- Keeps the rear eye of a small hydraulic cylinder in the middle of its pin. One sits on each side of the eye.
- Pin: 24.95 mm in diameter, fixed.
- It spans two plates whose inner faces are 95.26 mm apart. The eye is 25 mm wide and 46 in diameter, and belongs midway between them.
- The eye turns a little on the pin as the cylinder works.
- Side load: the cylinder's weight, 3.3 kg, at up to three times in a snatch.
- Sea water from 0 °C at depth to a warm deck; no grease.
- Two a year.

Acetal runs on metal in water without grease and can't corrode. For two pieces, turning from bar is the shortest way.

The space on each side of the eye is 35.13 mm. The sleeve is 34.73 long, which leaves 0.8 mm in all. Acetal needs that room: 30 K of warming lengthens each sleeve by about 0.11 mm, and soaking adds nearly as much. A tight stack would pinch the eye.

The bore is 25.2 mm, free on the pin. The outside is 35 mm, well inside the eye's 46. Its end still has some 370 mm², so the snatch's 97 N presses with only 0.3 MPa. All edges have a 0.5 mm chamfer, so the pin finds its way in.

The model, in CadQuery:

```python
"""Swing sleeve."""

import cadquery as cq

ARM_PLATE = 15.88
HEAVY_PLATE = 19.05
LEAD_IN = 0.5
ELBOW = dict(width=63.5)
VANE_COVER = 19.05
ARM_GAP = ELBOW["width"] + 2 * VANE_COVER
ARM_W = ARM_GAP + 2 * ARM_PLATE
SWING_RAM = dict(pin=25, eye_w=25)
SLEEVE_PLAY = 0.4  # at each side of a cylinder's rear eye; the acetal sleeves grow with warmth and water
BASE_GAP = ARM_W - 2 * HEAVY_PLATE

result = (
    cq.Workplane("XY")
    .circle(35 / 2)
    .circle((SWING_RAM["pin"] + 0.2) / 2)
    .extrude((BASE_GAP - SWING_RAM["eye_w"]) / 2 - SLEEVE_PLAY)
    .edges("%CIRCLE")
    .chamfer(LEAD_IN)
)
```
